- Front half of a toy robot's driven leg, which swings 0 to 25° outward.
- Datum: hip axis at the seam; (outward, up), depths forward.
- Hip: 2 mm pin; gearbox boss at depth 16. A gear on the pin has a front pocket 4.6 across, its floor at depth 4.5, and meshes inboard with a gearbox gear.
- Two idlers, 17 across, front faces at depth 5.7, on 2 x 15 pins centred on the seam at (3.4, −12.5) and (4.0, −28.5).
- Axle: 2 mm at (14.7, −43), with a gear 21 across, its front face at depth 5.7; wheel at depth 13.
- Torsion spring round the hip, 5.6 inside, depth 9.8 to 15.6. Its ends point inward, 5° down, 5.6 apart, and must turn the leg with 40 mN m. A driving pin between them, 9.3 inboard of the hip, ends at depth 8.7.
- Guard: 3.4 peg at (8, −12.5), seated at depth 8.4; screw at (17.6, −20.5), boss at depth 1.2.
- Rear half: 2.2 x 8 screw at (15.6, −28.9), head 2.5 behind the seam.
- Pull 67 N; 200,000 a year.

Gears, spring and axle all locate on this half, so one ABS moulding with cored seats keeps their distances true. Walls are 1.3.

Bosses for idlers and axle end at depth 5.9, which leaves the gears 0.2. The idler pins sit in blind 2.05 holes. At the hip, a 4.4 boss enters the gear's pocket and holds the gear until the pin goes in. The case is open there for the mesh.

A hub 5.0 across runs forward to depth 15.8, inside the spring. With the inner boss it gives the pin an 11.1 long bearing, which steadies the leg.

A finger 5.55 wide stands between the spring's ends. It reaches to depth 17.2, past the front wire. At 40 mN m it carries 7.6 N, about 4 MPa at its root. A shelf behind it passes under the driving pin.

The screw boss stands 1 past the seam and locates the rear half. A thin ear takes the guard's screw.

The model, in CadQuery:

```python
"""Leg front left.

The origin is on the toy's centre line, at the floor and in the seam; z is up, and the front is toward -y.
Sizes are for the right leg. The last step mirrors it, which puts the hip axis at x = -20, z = 58.5, with outward toward -x.
"""

import math
import cadquery as cq

CASE_WALL = 1.3  # of the leg case
DRAFT = 1
PIN_DRAFT, DEEP = 0.6, 6.5  # posts, ribs and bores that are deeper than this
SHUT_DRAFT = 3.5  # edges of the windows in side walls, along which the halves of a mould shut on each other
CORNER_R, ROOT_R = 0.65, 0.4  # inside corners between walls, and at the roots of ribs and bosses
CASE_ROOM_R = 2.4
GAP = 0.1  # a side, round inserts and spigots
LEAD_IN = 0.3
SCREW_MEDIUM = 8
PILOT_D, CLEAR_D = 1.75, 2.4
BOSS_D = 4.4
SPIGOT = 1  # a boss enters its tube by SPIGOT
HIP = (20, 58.5)  # (x, z) of the right hip's axis
AXLE = (34.7, 15.5)
GUARD_SCREW, GUARD_PEG, LEG_SCREW = (37.6, 38), (28, 46), (35.6, 29.6)
GUARD_PEG_D = 3.4
LEG = [(13.2, 23.3, 9), (22.4, 18.6, 1), (22.4, 3.2, 12.2), (47, 3.2, 12.2), (47, 23, 10), (39.6, 32.6, 3), (33.7, 34.2, 1), (33.7, 53, 2), (26.6, 53.6, 2), (25.6, 60.4, 4), (21.6, 63.4, 3), (16.4, 60.6, 3), (13.2, 50, 10)]
LEG_Y, LEG_EAR_T, LEG_EAR_D = 8.4, 1.2, 5.6
LEG_MOUTH = [(8, 52.5, 0), (20, 52.5, 0), (20, 50, 0), (36, 50, 0), (36, 70, 0), (8, 70, 0)]  # open at the hip
LEVER_DROP = 5
FINGER_R, FINGER_Y, FINGER_TIP_Y = (4.2, 6.3), -9.4, -17.2  # each leg's finger lies between the ends of its hip spring and reaches well past them
HIP_SPRING_D = 6.6
HIP_SPRING_WIRE = 1
HIP_SPRING_LEG = 11.6
WHEEL_Y = 13
MODULE = 0.5
HIP_TEETH = 20
IDLER_TEETH = 32
AXLE_TEETH = 40
GEAR_W = 2.5
END_PLAY = 0.2
LEG_RUN_D = 2.2
SEAT_D = 2.05
IDLER_PIN_L = 15
HIP_SPIGOT_L = 1.2  # the hip idler sits on the leg's front boss before its pin goes in
DRIVE_Y = -3.2
HIP_BOSS_Y = -16


def toward(start, length, degrees):
    return start[0] + length * math.cos(math.radians(degrees)), start[1] + length * math.sin(math.radians(degrees))


def bearing(a, b):
    return math.degrees(math.atan2(b[1] - a[1], b[0] - a[0]))


def centres(teeth, other):
    return MODULE * (teeth + other) / 2


def between(a, from_a, b, from_b, turn):
    """Where an idler stands that meshes with the gears at a and b."""
    span = math.dist(a, b)
    return toward(a, from_a, bearing(a, b) + turn * math.degrees(math.acos((from_a**2 + span**2 - from_b**2) / (2 * from_a * span))))


KNEE_BEARING = 126.5  # of the lower idler, from the axle
LOWER_IDLER = toward(AXLE, centres(IDLER_TEETH, AXLE_TEETH), KNEE_BEARING)
UPPER_IDLER = between(HIP, centres(HIP_TEETH, IDLER_TEETH), LOWER_IDLER, centres(IDLER_TEETH, IDLER_TEETH), 1)
IDLER_FRONT_Y = DRIVE_Y - GEAR_W - END_PLAY


def lean(length, draft=DRAFT):
    return abs(length) * math.tan(math.radians(draft))


def inset(outline, by, bevel=0):
    """The outline with every edge moved in by `by`, and by the bevel as well."""
    moved = []
    for k, (u, v, radius) in enumerate(outline):
        here = cq.Vector(u, v)
        a = (here - cq.Vector(*outline[k - 1][:2])).normalized()
        b = (cq.Vector(*outline[(k + 1) % len(outline)][:2]) - here).normalized()
        turn = a.cross(b).z
        here = here + (b - a) * ((by + bevel) / turn)
        moved.append((here.x, here.y, radius and max(radius - math.copysign(1, turn) * by, 0.2)))
    return moved


def sketch(outline, y):
    """The outline at that depth, with its corners rounded; a radius shrinks where its edge is too short for it."""
    count, points = len(outline), [cq.Vector(*corner[:2]) for corner in outline]
    ways = [[(points[(k + step) % count] - here).normalized() for step in (-1, 1)] for k, here in enumerate(points)]
    halves = [a.getAngle(b) / 2 for a, b in ways]
    runs = [corner[2] / math.tan(half) for corner, half in zip(outline, halves)]
    room = [0.99 * (points[k] - points[k - 1]).Length / max(runs[k] + runs[k - 1], 1e-9) for k in range(count)]
    runs = [run * min(1, room[k], room[(k + 1) % count]) for k, run in enumerate(runs)]
    start = points[-1] + ways[-1][1] * runs[-1]
    path = cq.Workplane("XZ", origin=(0, y, 0)).moveTo(start.x, start.y)
    for here, (a, b), half, run in zip(points, ways, halves, runs):
        end = here + a * run
        path = path.lineTo(end.x, end.y)
        if run:
            middle = here + (a + b).normalized() * (run * (1 - math.sin(half)) / math.cos(half))
            path = path.threePointArc(middle, here + b * run)
    return path.close().val()


def prism(outline, y0, y1, by=0, draft=DRAFT):
    """The outline, moved in by `by` at y0, drawn to y1 with draft; a negative draft widens it."""
    ends = [sketch(inset(outline, by), y0), sketch(inset(outline, by + lean(y1 - y0, draft)), y1)]
    return cq.Workplane(obj=cq.Solid.makeLoft(ends, True))


def eased(outline, radius):
    """The outline with no outside corner tighter than that, so that the room within it can be rounded."""
    points = [cq.Vector(*corner[:2]) for corner in outline]
    outside = [(here - points[k - 1]).cross(points[(k + 1) % len(points)] - here).z > 0 for k, here in enumerate(points)]
    return [(x, z, max(own, radius * convex)) for (x, z, own), convex in zip(outline, outside)]


def round_roots(body, places, y, radius=ROOT_R):
    """Rounds the roots of the posts that stand at those places, on the face at y."""
    roots = [cq.Vector(x, y, z) for x, z in places]
    return body.edges("%CIRCLE").filter(lambda e: any((e.arcCenter() - root).Length < 0.01 for root in roots)).fillet(radius)


def post(at, root_y, tip_y, d):
    """A round post, d across at the tip and wider toward the root."""
    length = abs(tip_y - root_y)
    way = cq.Vector(0, math.copysign(1, tip_y - root_y), 0)
    return cq.Workplane(obj=cq.Solid.makeCone(d / 2 + lean(length, PIN_DRAFT), d / 2, length, cq.Vector(at[0], root_y, at[1]), way))


def pin_hole(at, mouth_y, end_y, d, lead=LEAD_IN):
    """A cored hole toward the front with a lead-in at the mouth, d across at the far end; a deep one has draft."""
    length, r = mouth_y - end_y, d / 2
    mouth = r + lean(length, PIN_DRAFT) * (length > DEEP)
    return (
        cq.Workplane(cq.Plane((at[0], mouth_y, at[1]), (1, 0, 0), (0, 0, -1)))
        .polyline([(0, 0), (mouth + lead * (1 - (length > DEEP) / 2), 0), (mouth, lead), (r, length), (0, length)])
        .close()
        .revolve(360, (0, 0), (0, 1))
    )


def rod(at, y0, y1, d):
    return cq.Workplane("XZ", origin=(at[0], y0, at[1])).circle(d / 2).extrude(y0 - y1)


def link(a, b, width):
    """Outline of a straight bar from a to b."""
    way = bearing(a, b)
    return [(*toward(end, width / 2, way + turn), 0) for end, turn in ((a, -90), (b, -90), (b, 90), (a, 90))]


def bevelled(outline, depth, bevel, inward):
    """A drafted slab from the seam, with a bevel round its face."""
    crease = depth - bevel
    sections = [sketch(outline, 0), sketch(inset(outline, lean(crease)), -crease), sketch(inset(outline, lean(depth), inward), -depth)]
    return cq.Workplane(obj=cq.Solid.makeLoft(sections, True))


def hip_finger():
    """On its pad; the hip spring's coil lies between it and the hub."""
    tip, width = FINGER_TIP_Y, HIP_SPRING_D - HIP_SPRING_WIRE - 0.05
    bar = link(toward(HIP, 1, 180 + LEVER_DROP), toward(HIP, FINGER_R[1] + 1, 180 + LEVER_DROP), width)
    return (
        prism(bar, tip, 1 - LEG_Y, draft=-PIN_DRAFT)
        .intersect(post(HIP, 1 - LEG_Y, tip, 2 * FINGER_R[1] - 0.1))
        .cut(post(HIP, tip, FINGER_Y, 2 * FINGER_R[0]))
        .union(post(HIP, 1 - LEG_Y, FINGER_Y, HIP_SPRING_D + 0.4))
    )


def leg_skin():
    skin = bevelled(LEG, LEG_Y, 0.7, 0.6).union(post(AXLE, 1 - LEG_Y, END_PLAY - WHEEL_Y, BOSS_D + 0.6))
    skin = round_roots(skin, [AXLE], -LEG_Y)
    x, z = GUARD_SCREW
    ear = [(x - 5, z - 2.4, 0), (x, z - 2.4, 0), (x, z + 2.4, 0), (x - 5, z + 2.4, 0)]
    shelf = link(HIP, toward(HIP, HIP_SPRING_LEG - 0.4, 180 + LEVER_DROP), HIP_SPRING_D)
    return (
        skin.union(post(GUARD_SCREW, 0, -LEG_EAR_T, LEG_EAR_D))
        .union(prism(ear, 0, -LEG_EAR_T))
        .union(prism(shelf, 0, -LEG_Y))  # the driving pin runs over this shelf
        .union(hip_finger())
        .union(post(HIP, 1 - LEG_Y, HIP_BOSS_Y + END_PLAY, BOSS_D + 0.6))
    )


def leg_mouth():
    """It widens toward the seam."""
    return prism(LEG_MOUTH, CASE_WALL - LEG_Y, 0.1, by=GAP, draft=-SHUT_DRAFT)


def leg_room():
    inner, idlers = CASE_WALL - LEG_Y, [UPPER_IDLER, LOWER_IDLER]
    tip = IDLER_FRONT_Y
    room = prism(eased(LEG, CASE_ROOM_R), 0.1, inner, by=CASE_WALL).faces("<Y").edges().fillet(CORNER_R)
    room = room.union(leg_mouth())
    for at in [AXLE, *idlers]:
        room = room.cut(post(at, -LEG_Y, tip, BOSS_D))
    room = round_roots(room, [AXLE, *idlers], inner)
    room = room.cut(post(HIP, -LEG_Y, tip + HIP_SPIGOT_L, BOSS_D))
    for at in idlers:
        room = room.union(pin_hole(at, tip, -(IDLER_PIN_L / 2 + 0.02), SEAT_D))
    room = (
        room.union(pin_hole(HIP, tip + HIP_SPIGOT_L, HIP_BOSS_Y, LEG_RUN_D))
        .union(pin_hole(AXLE, tip, -WHEEL_Y, LEG_RUN_D))
        .union(rod(GUARD_PEG, inner + 0.1, -(LEG_Y + 1), GUARD_PEG_D + GAP))
        .union(rod(GUARD_SCREW, 0.1, -(LEG_EAR_T + 0.1), CLEAR_D))
    )
    # a web from the screw's boss to the wall beside it, then the boss with its pilot hole
    depth = 8
    return (
        room.cut(prism(link(LEG_SCREW, toward(LEG_SCREW, 6, 80), 3), -0.5, -LEG_Y, draft=-PIN_DRAFT))
        .cut(post(LEG_SCREW, -LEG_Y, SPIGOT, BOSS_D))
        .union(pin_hole(LEG_SCREW, SPIGOT, SPIGOT - depth, PILOT_D - 2 * lean(depth - SCREW_MEDIUM / 2, PIN_DRAFT)))
    )


def leg_case():
    # the end of the screw's boss stands past the seam
    return (
        leg_skin()
        .cut(leg_room())
        .union(post(LEG_SCREW, 0, SPIGOT, BOSS_D))
        .cut(pin_hole(LEG_SCREW, SPIGOT, 0, PILOT_D + 2 * lean(SCREW_MEDIUM / 2, PIN_DRAFT)))
    )


part = leg_case()

result = part.mirror("YZ")
```
